Needed: 48,000 a year of the small connector that takes refrigerant from one coil tube to the next. Each air conditioner uses sixteen, over two coils.

The tubes to be joined are copper. They end side by side in sockets of 8.04 mm bore, 8 mm deep, 25.4 mm apart on centres, with their mouths level. The joints are torch-brazed in the finished coil. Each socket's mouth stands only 10 mm clear of the 1 mm end plate behind it.

Measured outwards from the mouths, a riser pipe passes at 26 mm, and the connector must stay inside that. On one connector in each coil, a copper sleeve of 6 mm diameter and 25 mm length is soldered alongside the outermost part for a temperature probe, so heat must pass well there.

The refrigerant is R134a. The compressor is cut out at 26 bar and the works test is 30 bar.

Two level sockets 25.4 mm apart call for a plain half-circle of tube. I use soft copper, so the joint is copper to copper and the probe's sleeve reads the refrigerant through a wall that conducts well.

The tube is 7.94 x 0.4 mm, which leaves 0.05 mm all round in the 8.04 mm sockets for the filler to creep into. The bend's radius is half the socket spacing, 12.7 mm. At 1.6 tube diameters it needs a mandrel to stay round.

Each leg is 14 mm long: 8 mm goes into the socket and 6 mm stays outside, so the curve begins clear of the braze. The connector then stands 6 + 12.7 + 4 = 22.7 mm beyond the mouths, 3.3 mm short of the riser pipe.

At 30 bar the hoop stress in the straight leg is 3.0 x 7.14 / (2 x 0.4) = 27 MPa. Soft copper's tensile strength is about 220 MPa, which leaves room for the thinning on the outside of the bend.

The model, in OpenSCAD:

```openscad
// Return bend. z runs outwards from the legs' ends, which sit 8 mm inside the sockets: the mouths are at z = 8.

$fn = 96;

TUBE = 7.94;
TUBE_WALL = 0.4;
TUBE_PITCH = 25.4;
RETURN_LEG = 14;

leg = RETURN_LEG;
r = TUBE_PITCH / 2;
eps = 0.01;

// The run of a round bar of diameter d, its ends longer by extra
module run(d, extra = 0) {
    for (x = [-r, r])
        translate([x, 0, -extra])
            cylinder(d = d, h = leg + extra + eps);
    translate([0, 0, leg])
        rotate([90, 0, 0])
            rotate_extrude(angle = 180, $fn = 192)
                translate([r, 0])
                    circle(d = d, $fn = 96);
}

difference() {
    run(TUBE);
    run(TUBE - 2 * TUBE_WALL, eps);
}
```
